Needed at 560,000 a year: the conductor that carries 5.9 A from one solar cell to the next, behind both. The cells are 2 mm apart. Taking the middle of that gap as datum, each cell has three solder pads at 38 mm centres, the middle one on the axis, running from the cell's edge at 1 mm to 7 mm.

Between the pads a white insulating film, 107 x 9 mm and 0.05 mm thick, covers the gap and the cells' edges. It is notched 5 mm wide at each pad, from 1.5 mm outward. Everything is then embedded in a 0.6 mm hot-melt film, so the part must lie flat. Between -40 and +85 °C the gap opens and closes by about 0.1 mm, every day for years, and the brittle cells and their solder mustn't take that strain.

Copper carries the current in the least thickness, and tin makes it solder readily. I stamp it from 0.15 mm foil in a progressive die.

Three tabs a side, each 4 mm wide, fit the notches and lap the pads by 6 mm, 5.5 mm of it clear of the film. Together they have 1.8 mm², or 3.3 A/mm². The spine is 80 x 7 mm, inside the 9 mm film. Opposite tabs face each other, so little current runs along the spine and it can narrow to 2.5 mm between them.

Staggered slits, 0.7 mm wide, turn the straight path across the gap into bending strips that give in their own plane. The outer slits run out through the ends, which frees the outer tabs. The price is a narrow path: beside an outer tab, strips of 1.05 and 1.4 mm carry a third of the current at 5.4 A/mm². They are only about 7 mm long and lose around a milliwatt.

The model, in build123d:

```python
"""Interconnect."""

from build123d import *

CELL = 125
PITCH = 127
FOIL_T, PAD_PITCH, TAB_W, TAB_LAP = 0.15, 38, 4, 6  # tabs on the cells' pads
BONE_W, WAIST_W, SHOULDER, SLIT_W, SLIT_L, SLIT_AT = 7, 2.5, 11, 0.7, 7, 5  # interconnects
COMB_L = 2 * PAD_PITCH + TAB_W
GAP = PITCH - CELL


def bone_outline():
    """Three tabs to each cell, on a spine with two waists; the slits between the outer tabs run out through the ends."""
    tip, tab, body, waist, slit = GAP / 2 + TAB_LAP, TAB_W / 2, BONE_W / 2, WAIST_W / 2, SLIT_W / 2
    with BuildSketch() as outline:
        Polygon((0, 0), (PAD_PITCH - SLIT_L, 0), (PAD_PITCH - SLIT_L, slit), (COMB_L / 2, slit), (COMB_L / 2, tip),
                (PAD_PITCH - tab, tip), (PAD_PITCH - tab, body), (PAD_PITCH - SHOULDER, body), (PAD_PITCH / 2, waist),
                (SHOULDER, body), (tab, body), (tab, tip), (0, tip), align=None)
        mirror(about=Plane.YZ)
        mirror(about=Plane.XZ)
    return outline.sketch


SLITS = [(0, 0, 2 * SLIT_L)]  # x, y, length: three staggered rows relieve heat strain
SLITS += [(side * x, y, SLIT_L) for side in (-1, 1) for x in (SLIT_AT, PAD_PITCH - SLIT_AT) for y in (-BONE_W / 4, BONE_W / 4)]

outline = bone_outline()
with BuildPart() as bone:
    with BuildSketch() as flat:
        add(outline)
        fillet(flat.vertices(), FOIL_T)
        for x, y, length in SLITS:
            with Locations((x, y)):
                SlotOverall(length, SLIT_W, mode=Mode.SUBTRACT)
    extrude(amount=FOIL_T)

result = bone.part
```
